At each shoulder of a serving robot, a removable arm that carries trays is screwed to the end of a 20 mm square steel tube, and this part makes the joint. The arm ends in a 60 mm round flange with a central spigot, 11.95 mm in diameter and 5 mm long. Three M6 screws on a 45 mm circle enter the flange from the tube's side. A 6 mm dowel projects 5 mm from it, 22.5 mm from the axis and 18 degrees forward of straight down, opposite one of the screws. The trays twist the joint with 23 N m about its axis and press down with 70 N. Both hands, some 300 mm out, must end up level to about 1 mm. 600 a year are needed.

Level hands can't be left to screws in clearance holes. The dowel sets the angle and carries the twist: 23 N m / 22.5 mm = 1,020 N, which bears on 6 x 5 mm of plate with 34 MPa.

I laser-cut a 60 mm disc, the size of the arm's flange, from 6 mm steel, so that the 5 mm spigot and dowel end inside it. It is welded to the tube. Welding would pull finished holes out of place, so the 12 mm spigot hole and the 6.05 mm dowel hole are reamed afterwards, in the complete frame. The 0.05 mm of play at spigot and dowel lets a hand leave its level by 0.05 x 300 / 22.5 = 0.7 mm at most. The screw holes are 6.6 mm; their circle keeps the heads clear of the tube.

The model, in FreeCAD:

```python
"""Shoulder plate. The holes for spigot and dowel are reamed after welding: they set the hands level.

The dowel's hole lies at -y; on the tube, -y points 18 degrees forward of straight down.
"""

import math
import FreeCAD as App
import Part
from FreeCAD import Vector

SHOULDER_D = 60
SHOULDER_T = 6
SHOULDER_PCD = 45
SPIGOT_D = 12
SPIGOT_PLAY = 0.05
DOWEL = (6, 12)


def around(d, count, first):
    return [(d / 2 * math.cos(a := math.radians(first + 360 * i / count)), d / 2 * math.sin(a)) for i in range(count)]


SHOULDER_SCREWS, DOWEL_AT = around(SHOULDER_PCD, 3, 90), (0, -SHOULDER_PCD / 2)

plate = Part.makeCylinder(SHOULDER_D / 2, SHOULDER_T)
holes = [
    Part.makeCylinder(SPIGOT_D / 2, SHOULDER_T),
    Part.makeCylinder((DOWEL[0] + SPIGOT_PLAY) / 2, SHOULDER_T, Vector(*DOWEL_AT, 0)),
]
holes += [Part.makeCylinder(3.3, SHOULDER_T, Vector(x, y, 0)) for x, y in SHOULDER_SCREWS]

result = plate.cut(holes)
Part.show(result)
```
